- Four AWG22 leads leave a motor through the side wall of its aluminium end cap. This part guards them from the edges and keeps dust out.
- Datum: the wall's outer face at the rim; heights run from the cap's open rim. The face leans inward by 1.5° toward the closed end.
- The opening is a T-slot, open at the rim and 10.3 mm deep. It is 7 mm wide through the outer 1 mm of wall and 11 mm wide behind that. All its sides taper by 3° toward the closed end.
- The stator covers the rim once the motor is closed. Its plastic insulator has a wall 5.6 mm high that stands behind the slot, 2.4 mm in from the datum.
- Inside, the leads lie between heights of 6.4 and 8.4 mm.
- The cap is 11.5 mm high; the part may stand at most 3 mm proud of it.
- The case reaches 80 °C, with traces of oil.
- 200,000 a year, fitted without tools or glue.

Rubber seals against a cast wall without a close fit, and NBR stands oil and 80 °C.

The part copies the T-slot, taper included. A 7 mm neck passes through the wall and an 11 mm collar sits behind it, so a pull on the leads can't draw it out. The collar ends 2.3 mm in from the datum, 0.1 mm short of the insulator. It slides in from the rim, and the stator then locks it in without glue.

Outside, a plate 12 mm wide, 11.5 mm high and 1.3 mm thick covers the slot's edges. It is upright and the wall leans, so it stands about 0.3 mm off the wall at the slot's closed end; there the neck alone fills the slot.

One 3.2 mm hole takes all four leads. With the common insulation, 1.6 mm across, they make a bundle of 2.41 × 1.6 = 3.9 mm, so the rubber stretches round them and grips. It lies at a height of 8 mm, close to the level at which they run inside, so they leave nearly straight.

The mould opens along this hole. The collar is then an undercut of 2 mm a side, which soft rubber allows: it strips out of the tool, and no slides are needed.

The part in FreeCAD (millimetres):

```python
"""Grommet. Drawn where it sits in the rear cap, with the origin on the cap's side face."""

import math

import FreeCAD as App
import Part
from FreeCAD import Vector

FRAME = 56.4
REAR_L = 11.5
STOCK = 0.4
DRAFT_IN = 3
ROOM_FLAT = 26.4
CHAMFER = 0.5
GROMMET_W, GROMMET_T = 12, 1.3
LEAD_HOLE, LEAD_Z = 3.2, 8  # the hole lies above the middle, near the level of the leads inside
NOTCH_W, NOTCH_H, COLLAR_W, COLLAR_IN, COLLAR_OUT = 7, 10.3, 11, 25.9, 27.2  # its collar sits in a T-slot


def drafted(sketch, base, end, angle):
    """A prism that has the sketch's size at the height base and narrows toward the height end."""
    wires = []
    for z in (base, end):
        inset = abs(z - base) * math.tan(math.radians(angle))
        points = [Vector(x, y, z) for x, y in sketch(inset)]
        wires.append(Part.makePolygon(points + points[:1]))
    return Part.makeLoft(wires, True, True)


def lead_notch():
    """The T-slot in the rear cap's wall, open toward the stack."""
    inside, outside = ROOM_FLAT - 2, FRAME / 2 + 1

    def sketch(inset):
        collar, neck = COLLAR_W / 2 - inset, NOTCH_W / 2 - inset
        shoulder = COLLAR_OUT - inset
        half = [(inside + inset, collar), (shoulder, collar), (shoulder, neck), (outside - inset, neck)]
        return [(x, -y) for x, y in half] + half[::-1]

    return drafted(sketch, -STOCK, NOTCH_H, DRAFT_IN)


collar_l = FRAME / 2 - COLLAR_IN
grommet = lead_notch().translated(Vector(-FRAME / 2, 0, 0))
grommet = grommet.common(Part.makeBox(collar_l, FRAME, REAR_L, Vector(-collar_l, -FRAME / 2, 0)))

plate = Part.makeBox(GROMMET_T, GROMMET_W, REAR_L, Vector(0, -GROMMET_W / 2, 0))
plate = plate.makeFillet(CHAMFER, [e for e in plate.Edges if abs(e.Length - GROMMET_T) < 1e-6])
grommet = grommet.fuse(plate)

hole = Part.makeCylinder(LEAD_HOLE / 2, FRAME, Vector(-FRAME / 2, 0, LEAD_Z), Vector(1, 0, 0))
grommet = grommet.cut(hole).removeSplitter()

result = grommet
Part.show(result)
```
